In a robot's wrist, an air cylinder turns a gripper through 90 degrees. This part carries the cylinder's force to the gripper's crank.

Datum: the crank pin's axis.
- Crank pin: 8 mm diameter, held in two cheeks 22.1 mm apart. The part turns about 90 degrees on it, every cycle, without lubrication.
- Cylinder's rod end: 52 mm above, an eye 12 mm wide and 24 mm in diameter with an 8 mm bore. It swings about 11 degrees on its own bearing.
- The wrist's stem stands 13 mm to one side of the crank pin. An adjustable stop screw on it meets the part level with that pin, with about 270 N.
- Force along the part: 404 N pushing, 303 N pulling.
- It should be light, since it moves with the arm. Warm, oily air.
- 300 a year.

A force of 404 N is small for a part this size, so weight decides for aluminium, milled from plate. The outline is a plain bar with round ends, 18 mm wide, with its bores 52 mm apart. Its flank lies 9 mm from the crank pin, which leaves at least 4 mm to the stem and gives the stop screw solid metal to meet.

The lower end turns 90 degrees dry, so its 10 mm bore takes two flanged bronze bushes for the 8 mm pin. The body is 20 mm thick. With two 1 mm flanges it fills the 22.1 mm gap to within 0.1 mm.

The upper end straddles the rod end with a 12.5 mm gap, leaving two cheeks of 3.75 mm. Beside the 8 mm bore they see 4 MPa when pulled (303 N on 2 x 3.75 x 10 mm). The gap runs 14 mm below the bore's axis, 2 mm clear of the eye. Both bores are reamed right through before the gap is cut, so the cheeks stay in line.

The part in OpenSCAD (millimetres):

```openscad
// Flip link.

$fn = 96;

stem_t = 20;
bush_wall = 1;
link_l = 52;
link_r = 9;
pin_d = 8;
eye_w = 12;
link_gap = eye_w + 0.5;
link_throat = 14;
eps = 0.01;

module slot(a, b, width) {
    hull()
        for (p = [a, b])
            translate(p) circle(d = width);
}

// Bores along y, centred on y = 0, led in from both sides.
module pin_bore(d, z, length) {
    translate([0, 0, z])
        rotate([-90, 0, 0]) {
            cylinder(d = d, h = length + 2 * eps, center = true);
            for (side = [0, 1])
                mirror([0, 0, side])
                    translate([0, 0, -length / 2])
                        lead_in(d);
        }
}

// Chamfers at the mouths of bores that run along z.
module lead_in(d, size = 0.5) {
    translate([0, 0, -eps])
        cylinder(r1 = d / 2 + size + eps, r2 = d / 2 - size, h = 2 * size + eps);
}

difference() {
    rotate([90, 0, 0])
        linear_extrude(stem_t, center = true)
            slot([0, 0], [0, link_l], 2 * link_r);

    translate([-link_r - eps, -link_gap / 2, link_l - link_throat])
        cube([2 * (link_r + eps), link_gap, link_throat + link_r + eps]);

    pin_bore(pin_d + 2 * bush_wall, 0, stem_t);
    pin_bore(pin_d, link_l, stem_t);
}
```
